- Lower pivot of an underwater camera module that swings 135 degrees each way in a fork. The module's cable, 1.2 mm thick, must pass through it and twist inside.
- Distances are from the module's middle, outward along the axis.
- Module lid: solid metal from 9.5 to 15.5 mm. The pivot is fixed to it, watertight, after the module is in the fork.
- Fork: an O-ring, 7.6 mm inside when free, sits at 17 to 19. A 688 bearing follows at 19 to 24, with a bore of 8 and an inner ring 10.6 across. Both are already in place and must not be damaged.
- Beyond 24 there is 5 mm of room, in dry gas.
- Water at 10 bar fills the gap between lid and fork.
- Quantity: 120 a year.

The pivot has to be put in through an O-ring, so whatever fixes it must be smaller than that ring. I use an M7 x 0.75 thread, which passes the 7.6 mm ring without cutting it. A cone then rises from 7 to 7.98 mm. It leads the ring on to the shaft and seats in the lid's mouth. Thread sealant keeps the water out.

The 7.98 mm journal slides in the bearing, so fitting it puts no force through the balls. A 10.4 mm shoulder meets only the inner ring. The head, 1.6 mm thick, has flats for an 11 mm spanner.

A 4 mm bore leaves the cable room to twist, and a wide chamfer at its outer mouth spares the sheath. Both ends of the pivot are in gas, so the water can push it outward only on the ring between 6 and 7.98 mm. The thinnest section, 6 mm outside, carries these 22 N at 1.4 MPa. It is all turned in 316 stainless, with the two flats milled.

The model, in FreeCAD:

```python
"""Pan pivot."""

import FreeCAD as App
import Part
from FreeCAD import Vector

SHAFT_D = 8
CHEEK_BOSS = 24
MODULE_H = 31
MODULE_LID_T = 2


def section(corners):
    """The half section (radius, height) of a round piece."""
    points = [Vector(r, 0, z) for r, z in corners]
    return Part.Face(Part.makePolygon(points + points[:1]))


def flats(across, span):
    """What two flats, square to y, take off a shaft."""
    height = span[1] - span[0]
    return [Part.makeBox(4 * across, 10, height, Vector(-2 * across, y, span[0]))
            for y in (across / 2, -across / 2 - 10)]


MODULE_TOP, MODULE_SEAM = MODULE_H / 2, MODULE_LID_T - MODULE_H / 2
MODULE_SPIGOT = MODULE_SEAM + 4
PIVOT_THREAD = (7, 0.75)
PIVOT_CONE = 1.5
PAN_SEAT_R = (SHAFT_D - 0.02) / 2
PAN_HUB_R = 5.2
PIVOT_TIP, PIVOT_HEAD, PIVOT_BORE = -MODULE_SPIGOT, (CHEEK_BOSS + 0.4, CHEEK_BOSS + 2), 4
PIVOT_RELIEF = (MODULE_TOP - PIVOT_CONE - 1.2, MODULE_TOP - PIVOT_CONE)
PAN_PIVOT = [
    (PIVOT_BORE / 2, PIVOT_TIP + 0.4),
    (PIVOT_BORE / 2 + 0.4, PIVOT_TIP),
    (PIVOT_THREAD[0] / 2 - 0.4, PIVOT_TIP),
    (PIVOT_THREAD[0] / 2, PIVOT_TIP + 0.4),
    (PIVOT_THREAD[0] / 2, PIVOT_RELIEF[0]),
    (3, PIVOT_RELIEF[0]),
    (3, PIVOT_RELIEF[1]),
    (PIVOT_THREAD[0] / 2, PIVOT_RELIEF[1]),
    (PAN_SEAT_R, MODULE_TOP),
    (PAN_SEAT_R, CHEEK_BOSS),
    (PAN_HUB_R, CHEEK_BOSS),
    (PAN_HUB_R, PIVOT_HEAD[0]),
    (6, PIVOT_HEAD[0]),
    (6, PIVOT_HEAD[1]),
    (PIVOT_BORE / 2 + 1.1, PIVOT_HEAD[1]),
    (PIVOT_BORE / 2, PIVOT_HEAD[1] - 1.1),
]

pivot = section(PAN_PIVOT).revolve(Vector(0, 0, 0), Vector(0, 0, 1), 360)
pivot = pivot.cut(flats(2 * PAN_HUB_R + 0.6, PIVOT_HEAD))  # for an 11 mm spanner

result = pivot.removeSplitter()
Part.show(result)
```
